The coil spring of a wheelchair's drive suspension needs a lower seat on the trailing arm, an upright steel plate 8 mm thick. The spring's axis stands 24 mm out from the arm's outer face; on the seat's top lies a plastic spigot with a 46 mm flange and an M6 thread, and from below a rubber buffer with an M6 stud 18 mm long screws up into that spigot. At the level of the seat's top the arm continues 9 mm above and 14 mm below, and ends 22 mm behind the spring's axis, while the tyre is 46 mm out from that axis; spring and spigot press with 400 N at rest and 1.2 kN in a jolt, outdoors, and we need 600 seats a year.

A flat plate welded edge-on to the arm does the job, laser-cut from 6.35 mm S235 and bevelled along its upper inner edge for the weld. At 1.2 kN the weld line sees 1,200 × 24 = 29 N m over 44 mm of width, about 97 MPa. That is well under half of yield, which I want in a part that is loaded at every bump. A square edge, though, would leave no room for the weld on top, where the spring's load pulls: the spigot's flange ends 24 − 23 = 1 mm from the arm and would ride up on a 4 mm fillet. So the top of the inner edge has a bevel of 4 mm at 45°, which is filled with weld and dressed flush; an ordinary 4 mm fillet goes underneath. The plate's front and rear halves are alike, so one part serves both sides of the chair, always with its bevel up.

The plate is 44 mm wide, so it ends flush with the arm's rear edge. It reaches 23 mm past the spring's axis, as far as the spigot's flange, and its outer corners are rounded at R20 to follow it. The tyre stays 23 mm away.

One 6.6 mm hole on the axis serves both neighbours. The buffer's stud passes through it into the spigot and clamps both to the plate, with nearly 12 mm of thread engaged.

CAD program (CadQuery, mm):

```python
"""Spring plate."""

import cadquery as cq

PLATE_6 = 6.35
CLEAR = {4: 4.5, 5: 5.5, 6: 6.6, 8: 9, 10: 11, 12: 13}
SPRING_AT = (178, 105)
GEAR_X = 179
CASE_HALF = 25
WELD_BEVEL = 4  # filled with weld and dressed flush, under the spigot's flange


inner = GEAR_X - CASE_HALF - SPRING_AT[0]
plate = (
    cq.Workplane("XY")
    .polyline([(inner, -22), (23, -22), (23, 22), (inner, 22)])
    .close()
    .extrude(PLATE_6)
    .edges("|Z and >X")
    .fillet(20)
    .edges("<X and >Z")
    .chamfer(WELD_BEVEL)  # this side goes up on both arms
    .faces(">Z")
    .workplane(origin=(0, 0, 0))
    .hole(CLEAR[6])
)

result = plate
```
